A lift table slides on four vertical guide posts. Each post hangs from the table by one of these brackets: 240 a year.

From the post's axis, the inner face of the table's 50 mm square side tube is 40 mm away. On the other side a beam begins at 30 mm. The post is 34.8 mm in diameter, has an M16 thread in its top end, and ends 4 mm above the tube's top face. The bracket is welded to the tube.

The posts must not bind, so each has to find its own position sideways before it is tightened. Guiding loads are below 1 kN. If a limit switch fails, the lift pulls 35 kN against its stops. At the lower stops the 14.7 kN of the load on the table comes on top: 49.7 kN, or 12.4 kN along each post when evenly shared.

A flat pad on top of the tube is enough, laser cut from S235. It is 20 mm thick. It reaches 60 mm toward the tube, so 20 mm lies on it for the welds, and 25 mm the other way, 5 mm short of the beam.

The run into the stops sets the thickness. At the tube's edge 12.4 kN x 40 mm = 497 Nm. Over a section of 110 x 12 this would be 188 MPa, which S235 takes. But nothing makes all four hard stops touch at once, and two posts across a diagonal can take it all, 24.9 kN each. That is 994 Nm, and in a pad of 12 mm 377 MPa, where S235 yields at 235: the pad would bend, and its post tilt and bind. At 20 mm it is 136 MPa, and S235 of that thickness yields at 225.

The post's end sits in a round recess in the underside, 4 mm deep and 36 across. That leaves 0.6 mm all round, so the post can settle before its M16 screw is tightened through the 17.5 mm hole. The recess is milled on the welded table, so that all four seats are level in spite of weld distortion.

CAD program (CadQuery, mm):

```python
"""Post pad, drawn upside down: the post's recess is in the upper face. The post's axis is z, and the tube lies toward +y."""

import cadquery as cq

CLEAR = {3: 3.4, 4: 4.5, 5: 5.5, 6: 6.6, 8: 9, 10: 11, 16: 17.5}
LEAD_IN = 0.5  # chamfer on shafts and bores
POST_PAD_L = 110
POST_PAD_IN = 25
POST_PAD_OUT = 60
POST_PAD_T = 20  # two posts across a diagonal can take the whole run into the stops
POST_SINK = 4
POST_SEAT_D = 36  # each post finds its place before its screw is tightened

pad = (
    cq.Workplane("XY", origin=(0, -POST_PAD_IN, 0))
    .box(POST_PAD_L, POST_PAD_IN + POST_PAD_OUT, POST_PAD_T, centered=(True, False, False))
    .edges("|Z")
    .fillet(15)
    .faces(">Z")
    .workplane(origin=(0, 0, POST_PAD_T))
    .cboreHole(CLEAR[16], POST_SEAT_D, POST_SINK)
    .faces(">Z")
    .edges(cq.selectors.RadiusNthSelector(-1))
    .chamfer(LEAD_IN)
)

result = pad
```
